The rear support rod of a removable elbow attachment is yours. x runs along the elbow's axis from the middle of the drive box; the rod's line is parallel to it, 61 toward the box's front and 79.5 below. It pushes by hand into a 10.1 mm hole from x -30 to 30. A sensor above x -40, 8 mm across, must see it there.

Further out it passes a stop plate at x 105 and a seat block from 137 to 177, both bored for 10 mm. Then it must turn straight toward the elbow's axis at x 238 and enter a 10.1 mm socket in a pivot disc, which begins 25 mm from the axis and ends at 9.

Loads: 30 N of upper arm at x 157, about 17 N at the disc, and 160 N at the stop plate if the drive stalls. It is handled, bumped and wiped. 500 a year.

One bent bar replaces a rod, a bracket and the joint between them. The holes call for 10 mm. At the box's hole the arm and frame give 30 x 0.127 + 17 x 0.208 = 7.3 N m, and a stall adds 160 x 0.075 = 12. Together that is 19.3 N m on 98 mm³, or 197 MPa. Bright C45 carries it.

The straight part starts at x -53, well past the hole, so that the sensor has steel under its whole face and can tell that the attachment is fitted. It runs on to a single right-angle bend of 20 mm centreline radius. The bend begins at x 218, so the seat block and stop plate slide on over straight bar.

The leg past the bend reaches 91.2 mm from the rod's line and fills the disc's socket to its floor. The rod is chromed after bending, for sliding and cleaning.

Each end has a chamfer of 1 mm at 45 degrees, cut before bending. Sharp square ends would catch on the mouths of the 10.1 mm holes, with only 0.05 mm of room all round, and could cut a hand or a cloth. The rod has its full diameter from x -52 on, so the sensor still has steel under its whole face, which ends at x -44.

The part in OpenSCAD (millimetres):

```openscad
// Rear rod. x is the brief's; y = 0 is the rod's own line, and +y points straight at the elbow's axis.

$fn = 96;

ROD_D = 10;
ROD_YS = [-135, -61];
ROD_Z = -79.5;
ROD_START = -53;
RAIL_XS = [94, 220];
DISC_T = 16;
FIXED_X = RAIL_XS[1] + DISC_T / 2 + 1;
FIXED_T = 18;
ROD_SOCKET_R = 9;
ROD_BEND = 20;
ROD_EDGE = 1;  // chamfer on both ends, cut before bending
ROD_X = FIXED_X + FIXED_T / 2;
ROD_RISE = norm([ROD_YS[1], ROD_Z]) - ROD_SOCKET_R;
BEND_STEPS = $fn / 2;

// Sections along the rod: [x, y, heading, radius]
function rod_sections(r) = concat(
    [[ROD_START, 0, 0, r - ROD_EDGE],
     [ROD_START + ROD_EDGE, 0, 0, r]],
    [for (k = [0 : BEND_STEPS])
        let (a = 90 * k / BEND_STEPS)
        [ROD_X - ROD_BEND + ROD_BEND * sin(a), ROD_BEND - ROD_BEND * cos(a), a, r]],
    [[ROD_X, ROD_RISE - ROD_EDGE, 90, r],
     [ROD_X, ROD_RISE, 90, r - ROD_EDGE]]
);

// A skin through round sections, closed by a flat face at each end
module round_sweep(sections) {
    n = $fn;
    last = len(sections) - 1;
    points = [
        for (s = sections, j = [0 : n - 1])
            let (t = 360 * j / n, side = s[3] * cos(t))
            [s[0] - side * sin(s[2]), s[1] + side * cos(s[2]), s[3] * sin(t)]
    ];
    sides = [
        for (i = [0 : last - 1], j = [0 : n - 1])
            let (
                a = i * n + j,
                b = i * n + (j + 1) % n,
                c = b + n,
                e = a + n
            )
            each [[e, c, b], [e, b, a]]
    ];
    ends = [
        [for (j = [0 : n - 1]) j],
        [for (j = [n - 1 : -1 : 0]) last * n + j]
    ];
    polyhedron(points = points, faces = concat(sides, ends), convexity = 4);
}

round_sweep(rod_sections(ROD_D / 2));
```
